Please design the pinion on the motor shaft of a steering servo. It drives a brass wheel of 47 teeth, module 0.3, 20 degrees, profile shift -0.4, on a centre distance of 8.55 mm.

Measured down from the shaft's end, the wheel's 1 mm face lies from 0.1 to 1.1 mm and the motor's nose begins at 2.0 mm. A ceiling stands 0.2 mm beyond the shaft's end, and the pocket round the pinion is 5.2 mm across. The shaft is 1.5 mm, with a flat 0.55 mm from its axis over the last 1.8 mm. It runs in tiny ball bearings that mustn't take a pressing load.

Torque is 8.8 mN m at stall, and speed up to 31,900 rpm on a full battery of 8.4 V, in grease. We make 3,000 servos a year, with one each.

The centre distance settles the tooth count: 2 x 8.55 / 0.3 = 57, less the wheel's 47, leaves 10. So few teeth would be undercut, so the profile is shifted by +0.4. This matches the wheel's -0.4 and keeps the centre distance. The tips come to 3.8 mm, well inside the pocket.

At stall the teeth carry only 8.8 / 1.5 = 5.9 N, so brass C360 is enough, and it turns, broaches and hobs easily.

The root circle is 2.49 mm and the bore 1.52 mm, which leaves a wall of about 0.5 mm. A press fit would strain that wall and load the bearings. The bore is therefore D-shaped: its flat drives the pinion, and retaining compound fills the 0.02 mm of play.

The length of 1.8 mm matches the shaft's flat, covers the wheel's whole face and stays 0.2 mm off the motor's nose. The tooth tips are chamfered at the outer end.

The model, in CadQuery:

```python
"""Motor pinion; z = 0 at its end toward the motor, and the shaft's end lies at z = 1.8."""

import math
import cadquery as cq

MODULE = 0.3
TEETH = 10
SHIFT = 0.4
TIP_D = 3.8
BACKLASH = 0.02  # backlash comes off each gear's teeth
ANGLE = 20
GLUE_PLAY = 0.02
LEAD_IN = 0.2
ROTOR_SHAFT_D = 1.5
ROTOR_FLAT = 0.55
PINION_L = 1.8


def polar(r, degrees):
    return r * math.cos(math.radians(degrees)), r * math.sin(math.radians(degrees))


def toothed():
    """An involute gear's outline with round roots and a tooth on +X."""
    angle, pitch_r, step = math.radians(ANGLE), MODULE * TEETH / 2, 360 / TEETH
    root_d = MODULE * (TEETH - 2.5 + 2 * SHIFT)
    base_r, low, high = pitch_r * math.cos(angle), root_d / 2, TIP_D / 2
    foot = max(low + 0.4 * MODULE, base_r)
    thick = MODULE * (math.pi / 2 + 2 * SHIFT * math.tan(angle)) - BACKLASH

    def half(r):
        slope = math.acos(min(base_r / r, 1))
        return math.degrees(thick / 2 / pitch_r + math.tan(angle) - angle - math.tan(slope) + slope)

    radii = [foot + (high - foot) * share for share in (0, 0.25, 0.6, 1)]
    outline = cq.Workplane("XY").moveTo(*polar(foot, -half(foot)))
    for at in (k * step for k in range(TEETH)):
        outline = (
            outline
            .spline([polar(r, at - half(r)) for r in radii[1:]], includeCurrent=True)
            .threePointArc(polar(high, at), polar(high, at + half(high)))
            .spline([polar(r, at + half(r)) for r in radii[-2::-1]], includeCurrent=True)
            .threePointArc(polar(low, at + step / 2), polar(foot, at + step - half(foot)))
        )
    return outline.close()


def flatted_hole():
    """The motor pinion's D-shaped hole: the flat drives it and retaining compound holds it, so no press loads its thin hub or the bearings."""
    r = (ROTOR_SHAFT_D + GLUE_PLAY) / 2
    flat = ROTOR_FLAT + GLUE_PLAY / 2
    y = math.sqrt(r**2 - flat**2)
    return (
        cq.Workplane("XY")
        .moveTo(flat, -y)
        .lineTo(flat, y)
        .threePointArc((-r, 0), (flat, -y))
        .close()
    )


def turned(*points):
    """A solid turned about Z from a half section through (diameter, z) points."""
    return (
        cq.Workplane("XZ")
        .polyline([(d / 2, z) for d, z in points])
        .close()
        .revolve(360, (0, 0, 0), (0, 1, 0))
    )


def make_motor_pinion():
    lead_in = turned(
        (TIP_D - 2 * LEAD_IN, PINION_L),
        (TIP_D + 2 * LEAD_IN, PINION_L),
        (TIP_D + 2 * LEAD_IN, PINION_L - 2 * LEAD_IN),
    )
    return (
        toothed().extrude(PINION_L)
        .cut(lead_in)
        .cut(flatted_hole().extrude(PINION_L))
    )


result = make_motor_pinion()
```
